A servo rotor of about 0.4 kg turns at up to 6000 rpm and is balanced in two planes, one at each end of its magnets. It needs a part there from which material can be taken.
- Shaft seat: 19.03 mm diameter.
- The magnets lie on a steel core of 23 outside and reach 29.4. The part sits against the core's end, close to the magnets' ends.
- The stator's bore is 30.5, and nothing may come nearer to it than the rotor's band at 29.8.
- At the front, 2 mm of length is free between the core and the shaft's 21 mm collar; at the rear, up to 3 mm.
- Total unbalance left: about 1.6 g mm.
- It must not draw flux from the magnets, nor shift at speed.
- Two per motor, 60,000 a year.

Brass does not conduct the magnets' flux, is heavy, and drills cleanly. A steel ring so close to the magnets' ends would bridge their poles. C360 tube is turned outside and inside and parted off.

The bore is 19, so the ring is pressed on with 0.03 of interference and runs true with the shaft. The outside is 28, below the magnets and well clear of the stator.

Outside the shaft's 21 mm collar, that leaves a band 3.5 wide for drilling. A 2.5 mm hole, 1.5 deep to the tip of the drill's 118° point to spare the magnets, removes 4.91 × (0.75 + 0.75 / 3) × 0.0085 = 0.042 g at a radius of 12.25, or 0.5 g mm. A few full or shallower holes therefore correct the rotor in fine enough steps. All edges are broken by 0.3, which also helps the ring onto its seat.

CAD program (OpenSCAD, mm):

```openscad
// Balance ring.

$fn = 96;

core_seat_d = 19;
ring_d = 28;  // balance rings
ring_t = 2;

// A ring with all four edges broken.
module sleeve(outside, bore, length, edge) {
    a = bore / 2;
    b = outside / 2;
    rotate_extrude()
        polygon([
            [a + edge, 0], [b - edge, 0],
            [b, edge], [b, length - edge],
            [b - edge, length], [a + edge, length],
            [a, length - edge], [a, edge]
        ]);
}

sleeve(ring_d, core_seat_d, ring_t, 0.3);
```
